Syringe holders and tools of up to 5 kg hang from this plate on the vertical slide of a glue dispenser, with their weight 26 mm ahead of the plate's front while the slide accelerates at 3 m/s². The slide offers two upright ears, 130 mm long and 110 mm across their outer edges, with M5 threads in two columns 98 mm apart and four rows 37 mm apart, the lowest 9.5 mm above the ears' lower end; from that same end the holder's two M4 screws come 26 and 61 mm further down on the centre line, and reach 7 mm in. Screw heads on a fixed cover pass 1.35 mm behind the ears' front face, operators touch the plate daily, and 400 are made a year.

The plate reaches 75 mm below the ears and has to stay flat. It is milled from 6061-T6 plate, 210 × 113 × 8 mm, and faced on both sides.

The thickness takes the holder's 7 mm of screw without letting it through to the cover behind. It is also stiff enough: 5 kg × 12.8 m/s² = 64 N at 30 mm from the plate's middle is 1.9 N m, which bends the 75 mm overhang by about 0.02 mm.

Eight M5 screws hold it to the ears. Their heads sit in counterbores 5 mm deep, so the front is flush and 3 mm of metal stays under each head. The width covers the ears by 1.5 mm a side. Corners are rounded to 4 mm, and edges have a 0.25 mm chamfer for the hands.

The model, in build123d:

```python
"""Tool plate. The origin is on the centre line of its back, 97 mm above the ears' lower end, with x upward and z to the front."""

import math
from dataclasses import dataclass
from build123d import *

CLEAR = {3: 3.4, 4: 4.5, 5: 5.5, 6: 6.6, 8: 9}  # ISO 273 clearance holes
COUNTERBORE = {3: 6, 4: 8, 5: 9.5, 6: 11}
EDGE_BREAK = 0.25  # on cut edges that a hand meets
COLUMN_Y = 385
FLOOR_W = -2  # floor beside the rail's pad
RAIL_U, BELT_U = -22, 15
RAIL_PITCH = 40
CARRIAGE_L, SLIDER_EARS = 90, (-97, 33)
BUFFER_H = 10
OVERRUN = 2
END_STOP_L = 14
BELT_PITCH = 3
BELT_MID = 8
PULLEY_TEETH = 20
BELT_LAND = 0.4
PITCH_R = PULLEY_TEETH * BELT_PITCH / math.tau
DEGREES_PER_MM = 360 / (PULLEY_TEETH * BELT_PITCH)
MOTOR_HOLES = 47.14
LOCK_S = -24
LOCK_U = 4.5
JACK_S = -38.5
JACK_U = -5.5
JACK_HOLES = 14
JAW_L = 36
JAW_T = 12
JAW_PITCH = 12
CLAMP_PITCH = JAW_L / 2
TOOTH_JAW_U = BELT_U - PITCH_R + BELT_LAND + JAW_T / 2
SWITCH_AHEAD = 25
SWITCH_TAB = 8
SWITCH_HOLES = 7
LIP_W = 34
EAR_TOP = 47
EAR_SCREW_U = 49
BRIDGE_SEAT = 26.6  # under the heads of its screws
HEAD_X = -129
Z_WEB = 8
Z_BACK = FLOOR_W - Z_WEB
TOOL_W, TOOL_H, TOOL_T, TOOL_TOP, TOOL_R, TOOL_PITCH = 113, 210, 8, 526, 4, 37
SHOULDER_Z = 315
HOLDER_SCREW_Z = (15, 50)


@dataclass(frozen=True)
class Stage:
    """One belt axis. Its frame has x along the rail, from the rail's middle toward the motor, and z out of the seat."""

    name: str
    frame: Plane
    at: float  # where the carriage stands
    travel: float
    rail: float
    idler: float
    motor: float
    home: int  # the end that has the switch
    seat: float  # w under the heads of the carriage's screws
    buffer: tuple = (-39.5, 20)  # u and w of the buffers on the carriage's ends
    clamp: float = 0  # the belt clamp's place on the carriage, in whole teeth

    def place(self, s, u=0, w=0, turn=0):
        return self.frame.location * Location((s, u, w), (0, 0, turn))

    def point(self, s, u, w):
        return self.frame.from_local_coords((s, u, w))

    def way(self, s, u, w):
        return self.point(s, u, w) - self.frame.origin

    @property
    def phase(self):
        """How far the belt's first tooth lies past the idler."""
        return (self.at - self.idler + BELT_PITCH / 2) % BELT_PITCH

    @property
    def switch(self):
        return self.home * (self.travel / 2 + CARRIAGE_L / 2 + SWITCH_AHEAD)

    def wheel(self, s, w=BELT_MID):
        return self.place(s, BELT_U, w, self.phase * DEGREES_PER_MM - 90)

    def rail_holes(self):
        return grid(RAIL_PITCH, 0, round(self.rail / RAIL_PITCH), 1, (0, RAIL_U))

    def buffers(self):
        return [((side * CARRIAGE_L / 2, *self.buffer), Vector(side, 0, 0)) for side in SIDES]

    def end_stops(self):
        return grid(self.travel + CARRIAGE_L + 2 * (BUFFER_H + OVERRUN) + END_STOP_L, 0, 2, 1, (0, self.buffer[0]))

    def lead_hole(self):
        return [(self.switch, RAIL_U)]

    def switch_holes(self):
        return grid(0, SWITCH_HOLES, 1, 2, (self.switch + self.home * SWITCH_TAB, RAIL_U))

    def motor_holes(self):
        return grid(MOTOR_HOLES, MOTOR_HOLES, at=(self.motor, BELT_U))

    def jack_holes(self):
        return grid(0, JACK_HOLES, 1, 2, (self.idler + JACK_S, BELT_U + JACK_U))

    def jaw_holes(self):
        return grid(JAW_PITCH, 0, 3, 1, (self.clamp, TOOTH_JAW_U))

    def clamp_screws(self):
        return [s for s, _ in grid(CLAMP_PITCH, 0, 2, 1, (self.clamp, 0))]

    def lock_hole(self):
        return [(self.idler + LOCK_S, BELT_U + LOCK_U)]


Z_BACK_Y = COLUMN_Y + LIP_W - EAR_TOP
Z_STAGE = Stage("Z", Plane((HEAD_X, Z_BACK_Y + Z_BACK, 438), (0, 0, 1), (0, -1, 0)), at=50, travel=104, rail=200,
                idler=-73, motor=125, home=1, seat=BRIDGE_SEAT, clamp=6 * BELT_PITCH)
SLIDER_Z = Z_STAGE.frame.origin.Z + Z_STAGE.at
UP = (0, 0, 1)
DOWN = (0, 0, -1)
SIDES = (-1, 1)
STANDING = (Align.CENTER, Align.CENTER, Align.MIN)


def grid(dx, dy, nx=2, ny=2, at=(0, 0)):
    """A centred rectangular pattern."""
    return [(at[0] + (i - (nx - 1) / 2) * dx, at[1] + (j - (ny - 1) / 2) * dy) for i in range(nx) for j in range(ny)]


def level(spots, z):
    return [(x, y, z) for x, y in spots]


def facing(point, way):
    return Plane(point, z_dir=way).location


def bosses(points, way, d, length, mode=Mode.ADD):
    with Locations(*[facing(p, way) for p in points]):
        Cylinder(d / 2, length, align=STANDING, mode=mode)


def holes(points, way, d, depth):
    bosses(points, way, d, depth, Mode.SUBTRACT)


def counterbores(points, way, size, depth, sunk):
    with Locations(*[facing(p, -Vector(way)) for p in points]):
        CounterBoreHole(CLEAR[size] / 2, COUNTERBORE[size] / 2, sunk, depth)


def rounded(plane, at, length, width, radius):
    with BuildSketch(plane) as face:
        with Locations(at):
            RectangleRounded(length, width, radius)
    return face.sketch


TOOL_SCREWS = grid(TOOL_PITCH, 2 * EAR_SCREW_U, 4, 2, (sum(SLIDER_EARS) / 2, 0))

with BuildPart() as plate:
    extrude(rounded(Plane.XY, (TOOL_TOP - TOOL_H / 2 - SLIDER_Z, 0), TOOL_H, TOOL_W, TOOL_R), TOOL_T)
    chamfer(plate.edges().filter_by(Plane.XY), EDGE_BREAK)
    counterbores(level(TOOL_SCREWS, TOOL_T), DOWN, 5, TOOL_T, 5)
    chamfer(plate.faces().sort_by(Axis.Z)[-1].inner_wires().edges(), EDGE_BREAK)
    holes([(SHOULDER_Z + z - SLIDER_Z, 0, 0) for z in HOLDER_SCREW_Z], UP, 4, TOOL_T)

result = plate.part
```
